- Closes the opening in each side of a robot's chest cover, over a moving crank. One shape for left and right is wanted.
- Datum: the waist joint's centre. Out is sideways, up is up.
- Opening: 88.6 mm front to back, 128.6 mm high, corners 16.3 mm, centred 49 mm up. The skin around it lies about 85 to 95 mm out.
- Frame plate: outer face 71 mm out, with M3 threads 4 mm up and 21 mm to front and back.
- Crank: 8 mm thick, from 72 to 80 mm out. It turns about an axis 70 mm up, points backward, reaches 69 mm, and swings from 50° down to 35° up. It passes beyond the opening's rear edge.
- Knocks from hands only; indoors, painted.
- 80 a year.

The panel must bridge from the frame to the skin and leave a slot for the crank. At 80 a year I print it in PETG as a hollow tray with 2 mm walls, then paint it.

Its outline is 88 × 128 mm, which leaves a 0.3 mm seam at the rim. The rim starts 76 mm out and the face lies at 99 mm, proud of the skin all round, with a bevelled edge. The bevel starts at 92 mm. Along the top the skin lies about 95 mm out, so there the seam opens to a groove about 4 mm wide.

The crank would hit the rim at the back. So from 14 mm up, the rim is cut back to 83 mm out, 3 mm clear of the crank. The cut runs through front and rear alike, which keeps the panel symmetrical, so the same piece turned round fits the other side.

Two 9.6 mm posts stand below the crank's sweep and reach down to the frame plate. Long M3 screws go through them, with their heads in 6.2 mm wells, so tightening presses on the posts and not on the thin face.

Those two posts alone wouldn't hold the top. A hand's push of 30 N at the top edge would put 3.2 N m on them and tilt the panel by about 2°. That would move the upper rim about 3.5 mm inward, and the crank is only 3 mm away. So a third 9.6 mm post, without a screw, stands midway between front and back and 107 mm up. It runs from the inside of the bevel to the frame plate, which is solid there from 105 mm up, and it clears the crank's sweep by about 3 mm on either side of the robot.

That post stops the tilt, but not a twist. The same 30 N on the upper rear corner would put about 1 N m on the thin open tray and turn it by 5° or more, which would move the rear rim about 4 mm inward, into the crank. So two ribs, 2 mm thick and 12 mm deep, cross from corner to corner on the inside of the face. They keep that movement under 2 mm, and end 85 mm out, 5 mm clear of the crank.

CAD program (CadQuery, mm):

```python
"""Flank panel."""

import math
import cadquery as cq

CLEARANCE = {2: 2.4, 2.5: 2.9, 3: 3.4, 4: 4.5, 5: 5.5, 6: 6.6, 8: 9}  # ISO 273
FAR = 400

DRIVE_X = 72  # output faces of the drives that lie back to back
SIDE_X = DRIVE_X - 1
WALL = 2
POST_D = 8.6
WELL_D = 6.2
FLANK, FLANK_Z, FLANK_X = (88, 128), 49, (76, 99)
FLANK_R = 16
FLANK_SCREWS = [(-21, 4), (21, 4)]
FLANK_REST, FLANK_RIB = (0, 107), 12  # a post without a screw; depth of the ribs


def rim(x, grow):
    """The panel's rounded outline at x, grown by an offset."""
    return (
        cq.Workplane("YZ", origin=(x, 0, FLANK_Z))
        .rect(FLANK[0] - 2 * FLANK_R, FLANK[1] - 2 * FLANK_R)
        .offset2D(FLANK_R + grow)
        .val()
    )


def loft(*rims):
    return cq.Workplane(obj=cq.Solid.makeLoft(list(rims), True))


root, top = FLANK_X
diagonal = math.degrees(math.atan2(FLANK[1], FLANK[0]))
# What is cut to this shape ends in the middle of the tray's wall.
within = loft(rim(0, -WALL / 2), rim(top - 7.5, -WALL / 2), rim(top - WALL / 2, -9.5))

panel = loft(rim(root, 0), rim(top - 7, 0), rim(top, -9))
panel = panel.cut(loft(rim(root, -WALL), rim(top - 8, -WALL), rim(top - WALL, -10)))

# the waist crank swings here
crank_room = cq.Workplane("YZ").center(0, 72).rect(120, 116).extrude(DRIVE_X + 11)
panel = panel.cut(crank_room)

posts = (
    cq.Workplane("YZ", origin=(SIDE_X, 0, 0))
    .pushPoints(FLANK_SCREWS)
    .circle((POST_D + 1) / 2)
    .extrude(top - 1 - SIDE_X)
)
panel = panel.union(posts)

# keeps the top from tilting into the crank
rest = (
    cq.Workplane("YZ", origin=(SIDE_X, 0, 0))
    .center(*FLANK_REST)
    .circle((POST_D + 1) / 2)
    .extrude(FAR)
)
panel = panel.union(rest.intersect(within))

for way in (1, -1):  # crossed ribs, against twisting
    rib = (
        cq.Workplane("YZ", origin=(top - WALL - FLANK_RIB, 0, FLANK_Z))
        .transformed(rotate=(0, 0, way * diagonal))
        .rect(2 * FAR, WALL)
        .extrude(FAR)
    )
    panel = panel.union(rib.intersect(within))

wells = (
    cq.Workplane("YZ", origin=(top - 4, 0, 0))
    .pushPoints(FLANK_SCREWS)
    .circle(WELL_D / 2)
    .extrude(FAR)
)
screw_holes = (
    cq.Workplane("YZ")
    .pushPoints(FLANK_SCREWS)
    .circle(CLEARANCE[3] / 2)
    .extrude(FAR)
)
result = panel.cut(wells).cut(screw_holes)
```
